- Turns a steering vane in a pool cleaner when the owner moves a slider.
- Datum: the vane's axis, z = 0 at the lower face of its bearing.
- The vane's shaft end reaches from z = -0.3 to -4.1. It is 7.4 mm across, with a flat at x = -3, and has a pilot hole for a 2.9 mm screw in its end.
- The slider's peg is acetal, 4 mm across, and leans 9° along x. It moves in a straight line at x = 32.1, from y = -12 to 12, and crosses the levels from z = -4 to -6.5.
- Ribs of the part below rise to z = -8.5. They run along x at y = -12 and 12; between them, under the hub, that part's face lies at z = -12.
- Torque: 0.02 N m at most, so about 0.6 N at the peg.
- Wet, with fine sand; no grease. The setting should have little play.
- Quantity: 60,000 a year.

Because the peg runs straight and the lever swings, the peg's distance from the axis changes from 32.1 mm in the middle to 34.3 mm at the ends. A round hole would jam, so the arm ends in an open fork. Its slot is 4.4 mm wide, which leaves 0.4 mm of play for sand and for the peg's lean, and runs from 27.5 to 35.5 mm, so the peg's centre stays inside at both ends of travel.

With 0.6 N at the peg, strength doesn't matter much. The arm is 9.2 mm wide and 2.4 mm thick, with prongs of 2.4 mm. It lies 2 mm above the ribs below.

The hub is 11.8 mm across and 6.1 mm high. Its bore copies the shaft's flat with 0.08 mm of room, so the lever can only go on one way round. A screw through the 2.4 mm floor holds it; its head, 2.4 mm high, reaches down to z = -8.9 and turns between the ribs, 3.1 mm above the face below. The top stops 0.4 mm short of the bearing. The lever is acetal, like the peg. Such a pair wears faster than two different plastics and can squeak when dry, as it may be when the owner sets the slider before the cleaner goes into the pool, but with 0.6 N at most and a few slow strokes it does without grease. A flat underside makes a simple parting.

The part in CadQuery (millimetres):

```python
"""Tiller. Keyed to the vane; the slider's peg runs in its fork. The brief's z = 0, the bearing's lower face, is z = 104 here"""

import math
import cadquery as cq

SMALL_HOLE = 3.4
PEG = 4
VANE_SHAFT = 7.4
VANE_FLAT = 3
TILLER_Z, TILLER_T, TILLER_L, BEARING_Z = 97.5, 2.4, 35.5, 104

VANE_END = TILLER_Z + TILLER_T


def vane_flat(grow, z0, z1):
    """The flatted end of the vane's shaft."""
    radius, flat = VANE_SHAFT / 2 + grow, VANE_FLAT + grow
    half = math.sqrt(radius**2 - flat**2)
    return (
        cq.Workplane("XY", origin=(0, 0, z0))
        .moveTo(-flat, -half)
        .threePointArc((radius, 0), (-flat, half))
        .close()
        .extrude(z1 - z0)
    )


slot, fork = PEG / 2 + 0.2, PEG / 2 + 2.6
arm = (
    cq.Workplane("XY", origin=(0, 0, TILLER_Z))
    .center(TILLER_L / 2, 0)
    .rect(TILLER_L, 2 * fork)
    .extrude(TILLER_T)
    .edges("|Z")
    .fillet(1)
)
peg_slot = (
    cq.Workplane("XY", origin=(TILLER_L, 0, TILLER_Z))
    .slot2D(16, 2 * slot)
    .extrude(TILLER_T)
)
hub = (
    cq.Workplane("XY", origin=(0, 0, TILLER_Z))
    .circle((VANE_SHAFT + 4.4) / 2)
    .extrude(BEARING_Z - 0.4 - TILLER_Z, taper=1)
)
screw_hole = (
    cq.Workplane("XY", origin=(0, 0, TILLER_Z))
    .circle(SMALL_HOLE / 2)
    .extrude(BEARING_Z - TILLER_Z)
)
tiller = (
    arm.cut(peg_slot)
    .union(hub)
    .cut(vane_flat(0.08, VANE_END, BEARING_Z))
    .cut(screw_hole)
)

result = tiller
```
